Behind this panel run the roller chain and drives of a glass furnace. It closes 2,785 of the side away from the operator. u is measured from its quench-end seam toward the loading end, y from the line's middle, heights from the floor.

- Both neighbours are flush at y 1,080, with gaps of 3 and shoulders 1,070 high, rounded to 118 inside. Seam ribs take M6 screws at 320 and 900, shared by both panels.
- From u 0 to 105 a post cover stands in the same face, from 946 upward.
- The sill's face is at y 988, from 80 to 160 high.
- The chain's guide reaches out to y 1,008 and up to 1,028.
- The furnace casing stands at y 893. Its upper half, clad out to y 915, rises by 500 past the panel. Keep the gap small.
- The outside stays below 65 C in a hall at 30 C.
- 20 a year.

The moving furnace shell decides the top edge. The shoulder runs inward at 1,070 and stops at y 920, so the cladding rises past it with 5 to spare.

The shoulder is rolled to an inside radius of 118, in line with its neighbours. That still leaves 26 to the corner of the chain guide. Below, the sheet curves in to a plinth that lies on the sill's face.

Between casing and panel lie 185, mostly air, which should keep the outside cool; the 65 C has to be tested.

At the quench end a notch up to u 106 takes away everything above 945, so the post cover stands there with a gap of 1 below it. At each seam one ear carries a screw hole and one notch clears the neighbour's ear, so two shared screws hold each seam.

The material is DC01, 2 mm thick, cut by laser, folded, rolled and powder-coated. The bends stiffen the long sheet at top and bottom, and 20 pieces a year don't justify a press tool.

CAD program (FreeCAD, mm):

```python
"""Far drive panel.

x is the brief's u, y runs inward from the outer face (the brief's y 1,080), z is the height over the floor.
MIDDLE_POST_X and FAR_SEAM_X are measured from the line's loading end.
"""

import math

import FreeCAD as App
import Part
from FreeCAD import Vector

CLEAR = {4: 4.5, 6: 6.6, 8: 9, 10: 11, 12: 13}  # clearance holes by thread
SHEET = 2
SEAM = 3  # gap between two panels
PLINTH = 90
SKIRT = [(PLINTH, 78), (PLINTH, 154, 2), (0, 187, 118)]
SHOULDER_TOP = 1070
POST_FOOT = 946
SHOULDERED = SKIRT + [(0, SHOULDER_TOP, 118)]
FURNACE_SECTION = SHOULDERED + [(160, SHOULDER_TOP)]
MIDDLE_POST_X = (7925, 8030)
FAR_SEAM_X = 5245
BASE_SCREWS_Z = (320, 610, 900)  # one wide head on the seam holds both panels
FAR_BASE_SCREWS_Z = BASE_SCREWS_Z[::2]
EAR_D = 13
X, Y = Vector(1, 0, 0), Vector(0, 1, 0)


def corner_arc(before, corner, after):
    """Start, middle and end of the arc at a corner (y, z, radius); a sharp corner gives its point three times."""
    point, radius = Vector(0, *corner[:2]), corner[2] if len(corner) > 2 else 0
    if not radius:
        return point, point, point
    back = (Vector(0, *before[:2]) - point).normalize()
    on = (Vector(0, *after[:2]) - point).normalize()
    half = math.acos(back.dot(on)) / 2
    reach = radius / math.tan(half)
    middle = point + (back + on).normalize() * (radius / math.sin(half) - radius)
    return point + back * reach, middle, point + on * reach


def outline(corners):
    """A closed face in the YZ plane through corners (y, z) or (y, z, radius)."""
    arcs = [corner_arc(corners[k - 1], c, corners[(k + 1) % len(corners)]) for k, c in enumerate(corners)]
    edges = []
    for arc, following in zip(arcs, arcs[1:] + arcs[:1]):
        if arc[0] != arc[2]:
            edges.append(Part.Arc(*arc).toShape())
        edges.append(Part.LineSegment(arc[2], following[0]).toShape())
    return Part.Face(Part.Wire(edges))


def sheet_faces(path, thickness):
    """Both faces of a folded sheet. The metal lies to the right of the path, whose radii are inside radii."""
    ways = [(Vector(0, *b[:2]) - Vector(0, *a[:2])).normalize() for a, b in zip(path, path[1:])]
    face, back = [], []
    for corner, come, go in zip(path, ways[:1] + ways, ways + ways[-1:]):
        inner = Vector(0, *corner[:2]) + (come + go).cross(X) * (thickness / (1 + come.dot(go)))
        radii = (corner[2], corner[2] + thickness) if len(corner) > 2 else (0, 0)
        turns_right = come.cross(go).x < 0
        face.append((*corner[:2], radii[turns_right]))
        back.append((inner.y, inner.z, radii[not turns_right]))
    return face, back


def fold_along_x(path, thickness, x):
    face, back = sheet_faces(path, thickness)
    sheet = outline(face + back[::-1]).extrude(X * (x[1] - x[0]))
    return sheet.translated(X * x[0])


def seam_edge(sheet, x, heights, right):
    """Under each screw head one panel has an ear with the hole and its neighbour a notch, in turn."""
    ears, notches = (heights[::2], heights[1::2]) if right else (heights[1::2], heights[::2])
    for z in ears:
        centre = Vector(x, 0, z)
        ear = Part.makeCylinder(EAR_D / 2, SHEET, centre, Y)
        ear.rotate(centre, Y, -90 if right else 90)  # turns the cylinder's seam line into the sheet
        sheet = sheet.fuse(ear).removeSplitter()
        sheet = sheet.cut(Part.makeCylinder(CLEAR[6] / 2, SHEET, centre, Y))
    for z in notches:
        sheet = sheet.cut(Part.makeCylinder((EAR_D + 1) / 2, SHEET, Vector(x, 0, z), Y))
    return sheet


def panel_sheet(section, length, screws):
    sheet = fold_along_x(section, SHEET, (SEAM / 2, length - SEAM / 2))
    for x in (0, length):
        sheet = seam_edge(sheet, x, screws, x > 0)
    return sheet


def post_notch(width):
    return Part.makeBox(width, 301, SHOULDER_TOP - POST_FOOT + 2, Vector(0, -1, POST_FOOT - 1))


piece = panel_sheet(FURNACE_SECTION, MIDDLE_POST_X[1] - FAR_SEAM_X, FAR_BASE_SCREWS_Z)
piece = piece.cut(post_notch(MIDDLE_POST_X[1] - MIDDLE_POST_X[0] + 1))

result = piece.removeSplitter()
Part.show(result)
```
